Lid for a wax pot at 130 °C, under air at up to 0.1 MPa. It also houses the piston that lifts the valve needle. Heights are from the pot's rim.

- **Pot:** 56 mm outside; mouth recess 38 mm wide and 3 deep, then a 35 mm bore. M4 threads at ±16.5, ±16.5. The air inlet is 33 below the rim and must stay open. A chute for fresh wax is centred 20 mm off the axis.
- **Gasket:** 1.5 thick, to be squeezed to 1.2.
- **Piston:** for a 20 mm bore, with an O-ring; lower end 19.8 below the rim when shut, rising 2. Air at 0.5 MPa acts under it.
- **Needle:** 4 mm, passing down into the wax, with a 4 × 1 O-ring.
- **Valve stem:** M24 × 1, its end 2.8 below the rim, where it stops the piston.
- **Filler plug:** M10 × 1.

A fixed guard of 59 mm bore surrounds the lid. Four a year.

Wax must not freeze around the needle, so the lid should conduct heat: 6061 aluminium, turned, with the off-centre holes milled. A piston sliding on bare aluminium would wear it, so the bore is hard anodised; the threads are masked.

A 56 mm flange, 8 mm thick, matches the pot. Its pilot is 4.2 mm long and bottoms in the 3 mm recess, which leaves exactly 1.2 mm for the gasket however hard the four M4 screws are pulled.

Below hangs a 28 mm nose with the 20 mm piston bore. Its 4 mm wall sees 0.5 × 10 / 4 = 1.3 MPa. The nose ends 28.8 mm below the rim, above the air inlet. The bore's floor lies 2 mm below the shut piston, so the needle always seats first.

The needle runs in a 4.1 mm hole with a groove for its O-ring. The filler hole, 20 mm off the axis, passes just outside the nose, so wax can be poured with the valve in place.

CAD program (build123d, mm):

```python
"""Pot lid. z runs up the pot's axis, and the pot's rim lies at z = 46.8."""

from typing import NamedTuple
from build123d import *

O, X, Y, Z = Vector(0, 0, 0), Vector(1, 0, 0), Vector(0, 1, 0), Vector(0, 0, 1)
CUT = Mode.SUBTRACT
CLEAR = {3: 3.4, 4: 4.5, 5: 5.5, 6: 6.6, 8: 9}


class Holes(NamedTuple):
    """Like holes: their mouths, the way into the metal, and the depth of their full diameter."""
    points: list
    along: Vector
    d: float
    depth: float
    end: str = "through"  # or "point", "flat"
    tap: float = 0
    pitch: float = 0
    thread: float = 0
    sink: float = 0
    ream: bool = False


def clear(m, points, along, depth, sunk=False):
    """Clearance holes for screws; sunk ones take an ISO 10642 head."""
    return Holes(points, along, CLEAR[m], depth, sink=round(2.24 * m, 2) if sunk else 0)


def both(half, middle=0):
    return (middle - half, middle + half)


def grid(xs, ys, zs):
    """Every point of these coordinates; each is one number or several."""
    xs, ys, zs = (v if isinstance(v, (tuple, list)) else (v,) for v in (xs, ys, zs))
    return [Vector(x, y, z) for x in xs for y in ys for z in zs]


LID_UNDER = 48
LID_T = 8
GASKET_GAP = 1.2
LID_TOP = LID_UNDER + LID_T
POT_D = 56
POT_Z = (-190, LID_UNDER - GASKET_GAP)
LID_PILOT, LID_SCREWS = (38, 3), grid(both(16.5), both(16.5), LID_TOP)  # (diameter, depth)
LID_NOSE_D, LID_LOW = 28, 18  # holds the piston's bore
FILLER_X = 20
FILLER_D = 10
STEM_THREAD = 24
STEM_LOW = 44
PISTON_D = 20
PISTON_Z = (27, 80)
NEEDLE_D = 4
GLAND_D, GLAND_W, GLAND_Z = 5.7, 1.4, 21  # groove for the needle's O-ring
LID_SEAT_Z = POT_Z[1] - LID_PILOT[1]
FILLER = Holes(grid(FILLER_X, 0, LID_TOP), -Z, FILLER_D - 1, LID_TOP - LID_SEAT_Z, tap=FILLER_D, pitch=1, thread=LID_TOP - LID_SEAT_Z)
LID_HOLES = [clear(4, LID_SCREWS, -Z, LID_T), FILLER]
LID_SOCKET = Holes([Z * LID_TOP], -Z, STEM_THREAD - 1, LID_TOP - STEM_LOW, "flat", STEM_THREAD, 1, 10.5)
LID_BORE = Holes([Z * STEM_LOW], -Z, PISTON_D, STEM_LOW - PISTON_Z[0] + 2, "flat", sink=PISTON_D + 1, ream=True)
NEEDLE_GUIDE = Holes([Z * LID_LOW], Z, NEEDLE_D + 0.1, PISTON_Z[0] - LID_LOW)


def bar_form(d, z0, z1, edge=0.5):
    return [(d - 2 * edge, z0), (d, z0 + edge), (d, z1 - edge), (d - 2 * edge, z1)]


LID_FORM = [*bar_form(LID_NOSE_D, LID_LOW, 0, 1)[:2], (LID_NOSE_D, LID_SEAT_Z), *bar_form(LID_PILOT[0] - 0.1, LID_SEAT_Z, 0, 0.3)[:2],
            (LID_PILOT[0] - 0.1, LID_UNDER), *bar_form(POT_D, LID_UNDER, LID_TOP)]


def frame(at=O, z=Z, x=None):
    """A place whose z axis points along z."""
    return Location(Plane(Vector(at), x if x is not None else Y if abs(z.X) > 0.9 else X, z))


def rod(d, points, along, length, mode=Mode.ADD):
    with Locations(*[frame(p, along) for p in (points if isinstance(points, list) else [points])]):
        Cylinder(d / 2, length, align=(Align.CENTER, Align.CENTER, Align.MIN), mode=mode)


def turn(form):
    """A solid about z, from its outline."""
    points = [(0, form[0][1]), *[(d / 2, z) for d, z in form], (0, form[-1][1])]
    with BuildSketch(Plane.XZ) as outline:
        Polygon(*points, align=None)
    revolve(outline.sketch, Axis.Z)


def drill(*groups):
    low = (Align.CENTER, Align.CENTER, Align.MIN)
    for h in groups:
        rod(h.d, h.points, h.along, h.depth, CUT)
        if h.tap > h.d:
            rod(h.tap, h.points, h.along, h.thread, CUT)
        if h.end == "point":
            with Locations(*[frame(p + h.along * h.depth, h.along) for p in h.points]):
                Cone(h.d / 2, 0, 0.3 * h.d, align=low, mode=CUT)
        if h.sink:
            with Locations(*[frame(p, h.along) for p in h.points]):
                Cone(h.sink / 2, h.d / 4, (h.sink - h.d / 2) / 2, align=low, mode=CUT)


with BuildPart() as lid:
    turn(LID_FORM)
    drill(LID_SOCKET, LID_BORE, NEEDLE_GUIDE, *LID_HOLES)
    rod(GLAND_D, Z * (GLAND_Z - GLAND_W / 2), Z, GLAND_W, CUT)

result = lid.part
```
